The tail of a rental drone comes off for transport, and this part is the fixed half of the joint, 1,500 a year. It takes a carbon tube of 16 mm, which slides in by hand after every trip, with some grit on it. Measured from the socket's front end, a nylon frame holds it in a 19.2 mm bore over the first 13 mm, and foam with a 19.1 mm bore surrounds it up to 40 mm. A ring fixed to the tube, 18.4 mm across, must come to rest against its rear end at 50 mm. A hand nut with an M20 × 1 thread, 8 mm long, pulls the ring tight there. The rear rotor and tail bend the joint with up to about 3 N·m.

A thread that strangers do up every day would soon wear in plastic, so the socket is aluminium. It is round all over and comes off a lathe complete.

The bore is 16.1 mm, so the tube slides in by hand but hardly rocks over the 50 mm length. Both ends of the outside are chamfered, and so is the mouth, where the tube enters.

The body is 19 mm across, which leaves a film of glue in the frame's bore. Only the last 7 mm are larger, and carry the M20 × 1 thread. A groove 2.5 mm wide and 18.6 mm across ends the thread, so the tool can run out and the nut doesn't jam on a half-cut turn.

That groove is the thinnest place, with a wall of 1.25 mm. Bending gives 3 N·m / 277 mm³ = 11 MPa there, so handling sets the wall and not flight.

CAD program (CadQuery, mm):

```python
"""Boom socket. Glued into the centre frame; its rear end has a thread M20 x 1. z runs aft from its front end."""

import cadquery as cq

BOOM_D = 16
SOCKET_D = 19
SOCKET_Y = (321, 371)
SOCKET_THREAD = 20


def turned(profile):
    """A round piece from its half section: radius, height."""
    return cq.Workplane("XZ").polyline(profile).close().revolve(360, (0, 0), (0, 1))


SOCKET_L, SOCKET_NOSE, SOCKET_RELIEF = SOCKET_Y[1] - SOCKET_Y[0], 7, 2.5
SOCKET_BORE, SOCKET_RELIEF_D, SOCKET_CHAMFERS = BOOM_D + 0.1, SOCKET_THREAD - 1.4, (0.4, 0.7, 0.3)  # chamfers: outside at the front end, thread at the rear end, mouth of the bore

r, t, b, relief, neck, (tail, nose, mouth) = SOCKET_D / 2, SOCKET_THREAD / 2, SOCKET_BORE / 2, SOCKET_RELIEF_D / 2, SOCKET_L - SOCKET_NOSE, SOCKET_CHAMFERS

result = turned([(b, 0), (r - tail, 0), (r, tail), (r, neck - SOCKET_RELIEF), (relief, neck - SOCKET_RELIEF), (relief, neck), (t, neck),
                 (t, SOCKET_L - nose), (t - nose, SOCKET_L), (b + mouth, SOCKET_L), (b, SOCKET_L - mouth)])
```
